Four upright tubes of cups turn together over a cup dropper. We want one disc design for below and above the tubes.

All sizes are from the turning axis. The tubes are 100 mm outside, with their axes at radius 75; cups with 92 mm rims must drop through. A 25 mm column joins both discs. It has two M3 threads at radius 8.5 for the lower disc, and an M6 thread in its top end for a knob on the upper. A 6 mm drive shaft passes the lower disc's centre.

The lower disc runs 3 mm above a sheet, on six 19 mm glides at radius 121. It is centred by a fixed pivot, 41.8 mm across and 6 mm high, whose screw heads add 1.65 mm. The turret presses with 50 N and turns at 5 rpm. Dry, food area; 600 a year.

Acetal slides on the glides and the pivot without grease, which suits a place where cups pass. The disc is milled from 12 mm plate, from both sides.

Each tube stands in a socket of 100.2 mm, 6 mm deep. Below it a 94 mm hole leaves a ledge for the tube and passes the 92 mm rim. Neighbouring sockets keep 106.1 - 100.2 = 5.9 mm between them, and the 260 mm outside leaves 4.9 mm at the edge.

Underneath, a 42 mm recess runs on the pivot with 0.1 mm all round. It is 5 mm deep, so its roof is 8 mm above the sheet, clear of the screw heads at 7.65 mm. The M3 heads for the column are sunk a further 3.5 mm.

The 6.6 mm centre hole passes the drive shaft below and the knob's stud above. So the same disc, turned over, holds the tubes' upper ends.

CAD program (CadQuery, mm):

```python
"""Turret disc."""

import cadquery as cq

TURRET_R = 75
CUP_TUBE_D = 100
CLEAR = {2: 2.4, 2.5: 2.9, 3: 3.4, 4: 4.5, 5: 5.5, 6: 6.6, 8: 9}

TURRET_T = 12
COLUMN_SCREWS = (8.5, 45, 360, 2)  # radius, start angle, sweep, count
DISC_RECESS = (42, 5)
COLUMN_SINK = 8.5


def make_turret_disc():
    """One under the four tubes and one on them."""
    recess_d, recess_depth = DISC_RECESS
    disc = (
        cq.Workplane("XY")
        .circle(TURRET_R + CUP_TUBE_D / 2 + 5)
        .extrude(TURRET_T)
        .faces(">Z")
        .workplane()
        .polarArray(TURRET_R, 0, 360, 4)
        .cboreHole(CUP_TUBE_D - 6, CUP_TUBE_D + 0.2, TURRET_T / 2)
    )
    center_hole = cq.Workplane("XY").circle(CLEAR[6] / 2).extrude(TURRET_T)
    screw_holes = cq.Workplane("XY").polarArray(*COLUMN_SCREWS).circle(CLEAR[3] / 2).extrude(TURRET_T)
    screw_sinks = cq.Workplane("XY").polarArray(*COLUMN_SCREWS).circle(6.5 / 2).extrude(COLUMN_SINK)
    recess = cq.Workplane("XY").circle(recess_d / 2).extrude(recess_depth)
    return disc.cut(center_hole).cut(screw_holes).cut(screw_sinks).cut(recess)


result = make_turret_disc()
```
